This plate carries a servo's motor, potentiometer and the lower ends of its gear axes, and sets their centres. Heights count from its underside, which rests on the case. The motor axis and the output axis lie 14.0 and 17.1 mm to either side of the centre shaft, in one line. From below come the motor (boss 6.4 x 1.6 mm, two M2.5 holes 17 mm apart, a 5.3 mm pinion reaching up to 4.6) and, under the output, a 13 x 5.5 mm potentiometer with a 4 mm shaft and a 7.6 mm wide tab, which reaches 8.5 mm from the axis toward the centre shaft; two 2.3 x 6 mm washer-head screws, 17.6 mm apart, hold it. Above, a 23.9 mm wheel turns from 2.6 to 4.2 on the centre shaft, whose 5.54 mm bush the plate holds. A second wheel, hollow to 10.2 mm across between 4.7 and 10.3, turns over the motor on a pin with a 3.13 mm foot, which starts at 6.0. The output's 10 x 19 x 5 mm bearing starts at 5.4 and brings 460 N sideways. The cover's register is 29.6 mm wide, 60.5 mm long with ends of 30.25 mm radius, and 1.9 mm deep, as the cover's rim stands 0.1 mm clear of the case; the output axis lies 15.5 mm from its middle. Four 2.3 mm case screws pass at its corners, 26.4 x 50.4 mm apart. Below the plate, the case leaves 28.0 mm between its rails. Yearly need: 10,000.

The centres matter most, so the plate is moulded in PA6-GF30 with stock on its edge, post and seats, and these are milled from both faces in one clamping. The 2.0 mm plate fills the register with 0.01 mm a side and stands 0.1 mm proud of it, so that the case screws clamp it.

A closed 6.42 mm pilot takes the motor's boss all round and fixes the first mesh. Above it a hood, 9.4 mm across, covers the pinion and carries the pin's boss, inside the hollow wheel. The hood is cut away 1.5 mm from the motor axis, where the centre shaft's wheel reaches in.

The bearing sits on a 9.99 mm post, bored 4.6 mm for the sensor's shaft. At its root, 460 N x 2.5 mm gives about 12 MPa, so stiffness governs: the post stands on a plinth that rises to 5.0 mm, with five 2 mm gussets, over a rib frame 5.35 mm deep that also rings the potentiometer. A flat 4.8 mm from the output axis lets the 23.9 mm wheel pass with about 0.35 mm.

The part in build123d (millimetres):

```python
"""Gear deck. stock: what the moulding leaves on the edge and the post, and in the seats of motor, bush and pin.

The origin is the middle of the cover's register, on the plate's underside; Y runs toward the output, and the centre shaft is at Y = -1.6.
"""

from collections import namedtuple
from math import radians, tan
from build123d import *

LENGTH = 63.1
WIDTH = 32.2
END_R = LENGTH / 2
CORNER_R = 0.4
DRAFT = 0.7
INSIDE_R, ROOT_R = 0.8, 0.5  # upright corners and roots inside the mouldings
SCREW_X, SCREW_Y = 13.2, 25.2  # four case screws from below
SCREW_CLEAR_D = 2.8
PRESSURE_ANGLE = 20
Gear = namedtuple("Gear", "module teeth shift angle", defaults=[PRESSURE_ANGLE])
PINION_1, WHEEL_2 = Gear(0.4, 13, 0.3), Gear(0.4, 57, -0.3)
PINION_3, WHEEL_4 = Gear(0.6, 13, 0.3), Gear(0.6, 44, -0.3)


def centres(a, b):
    return a.module * (a.teeth + b.teeth) / 2


OUTPUT_Y = 15.5
CENTRE_Y = OUTPUT_Y - centres(PINION_3, WHEEL_4)  # shaft of gears 1 and 3
MOTOR_Y = CENTRE_Y - centres(PINION_1, WHEEL_2)  # motor, and the pin of gear 2 above it
LEAD_IN = 0.3
DECK_T, END_PLAY = 2.0, 0.1
BUSH_SEAT_D = 5.5
BUSH_FLANGE_T = 0.5
WHEEL_1_T, PINION_1_T = 1.6, 3.0
HAT_WEB_T = 2.6
PINION_2_T = 3.0
WHEEL_3_T, PINION_3_T = 2.6, 6.0
GEAR_1_Z = DECK_T + BUSH_FLANGE_T + END_PLAY
GEAR_3_Z = GEAR_1_Z + WHEEL_1_T + PINION_1_T + END_PLAY
GEAR_TOP = GEAR_3_Z + PINION_3_T + WHEEL_3_T
PINION_2_Z = GEAR_TOP - PINION_2_T - HAT_WEB_T
GEAR_PIN_Z = 6.0
PIN_SEAT_D = 3.1
PIN_BOSS_TOP = PINION_2_Z - 2 * END_PLAY
Bearing = namedtuple("Bearing", "bore outside width")
LOWER_BEARING = Bearing(10, 19, 5)
LOWER_BEARING_Z = 5.4
POST_JOURNAL_D = LOWER_BEARING.bore - 0.01
LOWER_LIP_Z = LOWER_BEARING_Z + LOWER_BEARING.width
COVER_WALL = 1.9
REBATE_WALL = 1.3
SCREW_BOSS_R = 2.3
RAIL_WALL = 2.1
LIP_PLAY = 0.15
DECK_PLAY = 0.01  # a side: its milled edge is a push fit in the top cover's milled register
DECK_RIB_T, DECK_BEAM_END_Y, DECK_RIB_END_Y, BUSH_SEAT_DEPTH = 1.5, 22.0, 28.6, 2.2
MOTOR_PILOT_D, MOTOR_PILOT_L = 6.42, 1.8  # takes the motor's boss all round, and so sets the first mesh
HOOD_D, HOOD_ROOM_D, HOOD_ROOM_H, HOOD_ROOF_T, HOOD_MOUTH = 9.4, 6.0, 5.0, 2.0, 1.5
PIN_BOSS_D = 5.8  # lies within the pilot, through which the mould's core reaches it
POST_D, POST_FLAT, POST_BORE_D = 12.0, 4.8, 4.6
PLINTH_TOP, PLINTH_PLAY, GUSSET_COUNT, GUSSET_T, GUSSET_R = 5.0, 0.3, 5, 2.0, 11.8
POST_TOP = LOWER_LIP_Z - END_PLAY
POT_RING_T, POT_SCREW_X, POT_BOSS_D, POT_PILOT_D = 1.5, 8.8, 4.8, 1.8
POT_PLAY, POT_PINCH = 0.1, 0.15  # the bosses end short, so that the screws' heads bear on the potentiometer
MOTOR_SCREW_CLEAR_D, MOTOR_SCREW_SEAT_D, MOTOR_SCREW_GRIP = 2.9, 5.6, 1.4
MOTOR_HOLE_X = 8.5
POT_D = 13.0
POT_H = 5.5
POT_TAB_W = 7.6
POT_TAB_L = 8.5
POT_SCREW_L = 6
AHEAD = (Align.CENTER, Align.MIN)


def slope(angle):
    return tan(radians(angle))


def drafted(plan, start, end, angle=DRAFT):
    """The plan at height start, carried to height end with its walls leaning in (a negative angle: out)."""
    with BuildPart() as prism:
        extrude(Plane.XY.offset(start) * plan, amount=end - start, dir=(0, 0, 1))
        walls = [f for f in prism.faces() if abs(f.normal_at().Z) < 0.5]
        draft(walls, Plane((0, 0, start), z_dir=(0, 0, end - start)), angle)
    return prism.part


def disc(d, x=0.0, y=0.0):
    with BuildSketch() as sketch:
        with Locations((x, y)):
            Circle(d / 2)
    return sketch.sketch


def section(points):
    """Half section of a turned piece, from (diameter, height) points."""
    with BuildSketch(Plane.XZ) as sketch:
        Polygon(*[(d / 2, z) for d, z in points], align=None)
    return sketch.sketch


def case_outline(inset=0.0, end_inset=None, corner=CORNER_R):
    with BuildSketch() as outline:
        Circle(END_R - (end_inset or inset))
        Rectangle(WIDTH - 2 * inset, 2 * LENGTH, mode=Mode.INTERSECT)
        if corner:
            fillet(outline.vertices(), corner)
    return outline.sketch


def corner_blocks(radius):
    """The four corners of the case, each rounded about its screw."""
    side = 20
    with BuildSketch() as blocks:
        with GridLocations(2 * (SCREW_X - radius) + side, 2 * (SCREW_Y - radius) + side, 2, 2):
            RectangleRounded(side, side, radius)
    return blocks.sketch


def sharp_corners(sketch):
    """The vertices at which the outline of a sketch in work breaks."""
    corners = []
    for wire in sketch.wires():
        edges = wire.order_edges()
        corners += [b @ 0 for a, b in zip(edges, edges[1:] + edges[:1]) if (a % 1).dot(b % 0) < 0.999]
    return [v for v in sketch.vertices() if any((Vector(v) - corner).length < 1e-4 for corner in corners)]


def notched_outline(inset, boss_r, corner, end_inset=None):
    """The inside of the case, with its corners given to the screws."""
    with BuildSketch() as outline:
        add(case_outline(inset, end_inset, 0))
        add(corner_blocks(boss_r), mode=Mode.SUBTRACT)
        fillet(sharp_corners(outline), corner)
    return outline.sketch


Blank = namedtuple("Blank", "outside inside")


def turned(blank):
    with BuildPart() as piece:
        revolve(section(blank.outside + blank.inside), Axis.Z)
    return piece.part


def blind_hole(d, depth, taper=0.0, stock=0.0):
    """A cored hole that rises from its mouth, with a lead-in; stock is left on its wall."""
    cored = d - 2 * stock
    return turned(Blank([(d + 2 * LEAD_IN, 0), (cored, LEAD_IN + stock), (cored - 2 * depth * slope(taper), depth)], [(0, depth), (0, 0)]))


def deck_outline(stock=0.0):
    """It fills the top cover's register, and its corners are cut back round the case screws."""
    return notched_outline(REBATE_WALL + DECK_PLAY - stock, SCREW_CLEAR_D / 2, ROOT_R)


def hood_plan():
    """The hood is cut back on the side where wheel 1 reaches in."""
    with BuildSketch() as plan:
        add(disc(HOOD_D, y=MOTOR_Y))
        with Locations((0, MOTOR_Y + HOOD_MOUTH)):
            Rectangle(HOOD_D, HOOD_D, align=(Align.CENTER, Align.MIN), mode=Mode.SUBTRACT)
        fillet(plan.vertices(), LEAD_IN)
    return plan.sketch


def hood_core(stock=0.0):
    """The motor's pilot, and above it the room of the pinion."""
    pilot_d = MOTOR_PILOT_D - 2 * stock
    outside = [(MOTOR_PILOT_D + 2 * LEAD_IN, 0), (pilot_d, LEAD_IN + stock), (pilot_d, MOTOR_PILOT_L), (HOOD_ROOM_D, MOTOR_PILOT_L), (HOOD_ROOM_D - 0.1, HOOD_ROOM_H)]
    return Pos(0, MOTOR_Y) * turned(Blank(outside, [(0, HOOD_ROOM_H), (0, 0)]))


def bearing_post(stock):
    """Shoulder and journal of the lower bearing, on a walled and gusseted plinth. One flat runs up both, past which wheel 1 slides in."""
    shoulder, journal_d = LOWER_BEARING_Z + stock, POST_JOURNAL_D + 2 * stock
    with BuildSketch() as plinth:
        add(notched_outline(COVER_WALL + PLINTH_PLAY, SCREW_BOSS_R + PLINTH_PLAY, ROOT_R))
        with Locations((0, OUTPUT_Y - POST_FLAT - 1)):
            Rectangle(WIDTH, LENGTH, align=AHEAD, mode=Mode.INTERSECT)
    with BuildSketch() as pockets:
        with Locations((0, OUTPUT_Y)):
            Circle(GUSSET_R)
            Circle(POST_D / 2, mode=Mode.SUBTRACT)
            with PolarLocations(0, GUSSET_COUNT, 0, 180, endpoint=True):
                Rectangle(WIDTH, GUSSET_T, align=(Align.MIN, Align.CENTER), mode=Mode.SUBTRACT)
            with Locations((0, -POST_FLAT + GUSSET_T - 0.4)):
                Rectangle(WIDTH, WIDTH, align=(Align.CENTER, Align.MAX), mode=Mode.SUBTRACT)
        fillet(pockets.vertices(), INSIDE_R)
    with BuildSketch() as flat:
        with Locations((0, OUTPUT_Y - POST_FLAT)):
            Rectangle(2 * WIDTH, POST_D, align=(Align.CENTER, Align.MAX))
    with BuildPart() as post:
        add(drafted(plinth.sketch, DECK_T, PLINTH_TOP))
        for face in pockets.faces():
            add(drafted(face, PLINTH_TOP, DECK_T), mode=Mode.SUBTRACT)
        with Locations((0, OUTPUT_Y, 0)):
            add(turned(Blank([(POST_D - 0.2, PLINTH_TOP), (POST_D - 0.2, shoulder), (journal_d, shoulder), (journal_d, POST_TOP - LEAD_IN - stock), (POST_JOURNAL_D - 2 * LEAD_IN, POST_TOP)],
                             [(0, POST_TOP), (0, PLINTH_TOP)])))
        add(drafted(flat.sketch, DECK_T, POST_TOP + 1, -DRAFT), mode=Mode.SUBTRACT)
    return post.part


def deck_ribs():
    """Plan of the frame under the post: a ring round the potentiometer, tied to two side beams that enter the middle case.

    The cross beam lies under the centre shaft, which stands on it until the deck is on the case.
    """
    span = WIDTH - 2 * (RAIL_WALL + LIP_PLAY)
    with BuildSketch() as plan:
        with Locations((0, CENTRE_Y)):
            Rectangle(span, DECK_BEAM_END_Y - CENTRE_Y, align=AHEAD)
            Rectangle(span - 2 * DECK_RIB_T, LENGTH, align=AHEAD, mode=Mode.SUBTRACT)
        with Locations((0, OUTPUT_Y)):
            Circle(POT_D / 2 + POT_RING_T)
            Rectangle(span, DECK_RIB_T)
            Rectangle(DECK_RIB_T, DECK_RIB_END_Y - OUTPUT_Y, align=AHEAD)
            with GridLocations(2 * POT_SCREW_X, 0, 2, 1):
                Circle(POT_BOSS_D / 2)
        with Locations((0, CENTRE_Y)):
            Rectangle(span, DECK_RIB_T, align=AHEAD)
            Rectangle(POT_TAB_W + 2 * POT_RING_T, OUTPUT_Y - CENTRE_Y, align=AHEAD)
            with Locations((0, DECK_RIB_T)):
                Rectangle(POT_TAB_W + 2 * POT_PLAY, OUTPUT_Y - CENTRE_Y, align=AHEAD, mode=Mode.SUBTRACT)
        add(Pos(0, OUTPUT_Y) * pot_plan(POT_PLAY), mode=Mode.SUBTRACT)
    return plan.sketch


def pot_plan(play=0.0):
    with BuildSketch() as plan:
        Circle(POT_D / 2 + play)
        Rectangle(POT_TAB_W + 2 * play, POT_TAB_L + play, align=(Align.CENTER, Align.MAX))
    return plan.sketch


stock = 0.0

hood_top, boss_end = HOOD_ROOM_H + HOOD_ROOF_T, POT_PINCH - POT_H
with BuildPart() as deck:
    extrude(deck_outline(stock), amount=DECK_T)
    # Hood over the motor pinion, carrying the pin of gear 2
    add(drafted(hood_plan(), DECK_T, hood_top))
    add(drafted(disc(PIN_BOSS_D, y=MOTOR_Y), HOOD_ROOM_H, PIN_BOSS_TOP))
    add(hood_core(stock), mode=Mode.SUBTRACT)
    with Locations(Location((0, MOTOR_Y, PIN_BOSS_TOP), (180, 0, 0))):
        add(blind_hole(PIN_SEAT_D, PIN_BOSS_TOP - GEAR_PIN_Z, stock=stock), mode=Mode.SUBTRACT)
    with Locations((-MOTOR_HOLE_X, MOTOR_Y, DECK_T), (MOTOR_HOLE_X, MOTOR_Y, DECK_T)):
        CounterBoreHole(MOTOR_SCREW_CLEAR_D / 2, MOTOR_SCREW_SEAT_D / 2, DECK_T - MOTOR_SCREW_GRIP)
    add(drafted(deck_ribs(), 0, boss_end))
    # Only the mouth of the bush's seat is moulded, so that no weld line crosses the press fit
    with Locations(Location((0, CENTRE_Y, DECK_T), (180, 0, 0))):
        add(blind_hole(BUSH_SEAT_D, 2 * LEAD_IN if stock else BUSH_SEAT_DEPTH, stock=stock), mode=Mode.SUBTRACT)
    # Post of the lower bearing, and the holes of the potentiometer
    add(bearing_post(stock))
    add(drafted(disc(POST_BORE_D, y=OUTPUT_Y), 0, POST_TOP), mode=Mode.SUBTRACT)
    with Locations((-POT_SCREW_X, OUTPUT_Y, boss_end), (POT_SCREW_X, OUTPUT_Y, boss_end)):
        add(blind_hole(POT_PILOT_D, POT_SCREW_L + 0.6), mode=Mode.SUBTRACT)

result = deck.part
```
